While the hand opens the lever for another squeeze, this part keeps a pipe cutter's blade from springing back.

Datum: its 5.4 mm pin, fixed in the body; the blade's pivot is at (−29, −43.5).
- It works in a slot 3.4 mm wide, in line with the 2.5 mm blade.
- Behind the eye, on the +x side, the slot leaves a post of the body. Its face is about 6.7 mm from the pin's centre, and its top slopes up at 33° from near (6.2, 3.4). Past the blade's last tooth, this part must rest on that top.
- The tooth seat to be held is round, 1.1 mm in radius and 2.1 mm deep, centred near (4.3, −17.7).
- The blade's push on it is 3.3 kN at most.
- A coil spring, 7 mm across, presses in the +x direction along y = 12, from a seat near x = 5, with 64 N or more.
- The lever turns on the same pin. The front edge of its back, at x = 16 and y = 13.5 to 15, must lean on this part at rest. Pulled 13° open, it must lift the nose clear.
- 50,000 a year.

All the work lies in one plane, in a narrow slot, so a flat part will do: 3 mm tool steel O1, pierced and blanked in one die, then hardened, tempered and blackened. It has 0.4 mm of play in the slot and covers the full thickness of the blade.

The nose is part of the outline, with a radius of 1 mm for the 1.1 mm seat, so it needs no further work. The eye is 5.6 mm, and bears 3300/(5.4 × 3) = 204 MPa on the pin.

Above the pin stands a tail with three jobs. The spring presses on its front at x = 5, which turns the nose into the teeth with 64 × 12 = 770 N·mm. Its rear face, at x = 15.95, is where the lever's back comes to rest. Its underside slopes at 35° and stands a little clear of the post; a turn of about 2° from the nose's place in a tooth lays it on the post, which stops the nose there once the last tooth has passed.

When the lever is pulled open, the back pushes the tail and both turn together. Over 13° the nose, 18 mm from the pin, moves about 4 mm, which takes it out of the 2.1 mm gap.

The model, in FreeCAD:

```python
"""Holding pawl."""

import FreeCAD as App
import Part
from FreeCAD import Vector

WEB_START = 16
DRIVE_T = 2
NOSE_R, EYE_D = DRIVE_T / 2, 5.6
HOLD_T = 3
HOLD_SEAT = 5
HOLD_TOP = 16
HOLD_X, HOLD_TIP, HOLD_TAIL = 4.1, -18.7, WEB_START - 0.05
HOLD = [(HOLD_X + NOSE_R, -17, 2), (5.9, -15.3, 4), (5.4, -4.2, 3), (6.92, 0, 6.5), (5.68, 3.4, 1.5), (HOLD_TAIL, 10.5, 2), (HOLD_TAIL, HOLD_TOP, 1),
        (HOLD_SEAT, HOLD_TOP, 1), (HOLD_SEAT, 8, 0.8), (-6.5, 5.7, 6.5), (-6.5, -2.5, 6.5), (HOLD_X - NOSE_R, -13.2, 2)]

z0 = -HOLD_T / 2
nose_left = Vector(HOLD_X - NOSE_R, HOLD_TIP + NOSE_R, z0)
nose_tip = Vector(HOLD_X, HOLD_TIP, z0)
nose_right = Vector(HOLD_X + NOSE_R, HOLD_TIP + NOSE_R, z0)

sides = Part.makePolygon([nose_right] + [Vector(x, y, z0) for x, y, r in HOLD] + [nose_left])
nose = Part.Arc(nose_left, nose_tip, nose_right).toShape()
outline = Part.Wire(sides.Edges + [nose])
pawl = Part.Face(outline).extrude(Vector(0, 0, HOLD_T))

for x, y, r in HOLD:
    corner = Vector(x, y, 0)
    edge = min(pawl.Edges, key=lambda e: e.CenterOfMass.distanceToPoint(corner))
    pawl = pawl.makeFillet(r, [edge])

eye = Part.makeCylinder(EYE_D / 2, HOLD_T + 2, Vector(0, 0, z0 - 1))
result = pawl.cut(eye)
Part.show(result)
```
